- Job: seal the joint between two identical stainless steel vacuum flanges, and centre them on each other. It is used once.
- Datum: the joint axis and the plane where the two flange faces meet.
- Recess in each flange: 82.5 to 82.6 mm diameter. The piece must drop in by hand, with at most 0.3 mm of play on the diameter.
- Knife edges: one from each side, tips on a 77.2 mm diameter, 0.65 mm from the datum plane when closed, flank 20°.
- Line bore: 63 mm nominal; at least 55 mm must stay clear.
- Closing force: about 100 kN from the flange bolts.
- Service: ultra-high vacuum inside, air outside; −196 °C to a 200 °C bake. Helium must not permeate.
- 50,000 a year, on a press of 45 tonnes at most.

Closed, the knife tips stand 1.3 mm apart. A 2 mm ring therefore takes a 0.35 mm bite on each face, enough to seat both edges in fresh metal.

Helium and the cold rule out rubber. Oxygen-free copper yields under the edges and grows at nearly the same rate as stainless steel in the bake. I take it quarter-hard and bare.

The outside is 82.4 mm, so the recess wall centres the ring and stops the copper that the flanks push outward. The 63.4 mm bore leaves the line open.

At this volume I stamp the ring from rolled strip in a compound die, bore and rim in one stroke. The 458 mm cut through 2 mm needs about 200 kN, well inside the press. Both upper edges get a 0.4 mm radius for the die roll, and the lower ones a 0.1 mm break so that no burr stands on the face. The outer band keeps 2.2 mm of flat copper beside the knife line.

The part in CadQuery (millimetres):

```python
"""Gasket. Z = 0 is the underside; the plane where the flange faces meet is at mid-thickness, Z = 1."""

import cadquery as cq

OUTSIDE_D = 82.4  # centres in the 82.5 recess of a DN63 CF flange (ISO 3669)
BORE_D = 63.4
THICKNESS = 2.0  # both faces take the DN63 CF knife edge, on a circle of 77.2
DIE_ROLL = 0.4
EDGE_BREAK = 0.1  # deburred edges of the underside

result = (
    cq.Workplane("XY")
    .circle(OUTSIDE_D / 2)
    .circle(BORE_D / 2)
    .extrude(THICKNESS)
    .faces(">Z")
    .edges()
    .fillet(DIE_ROLL)
    .faces("<Z")
    .edges()
    .chamfer(EDGE_BREAK)
)
```
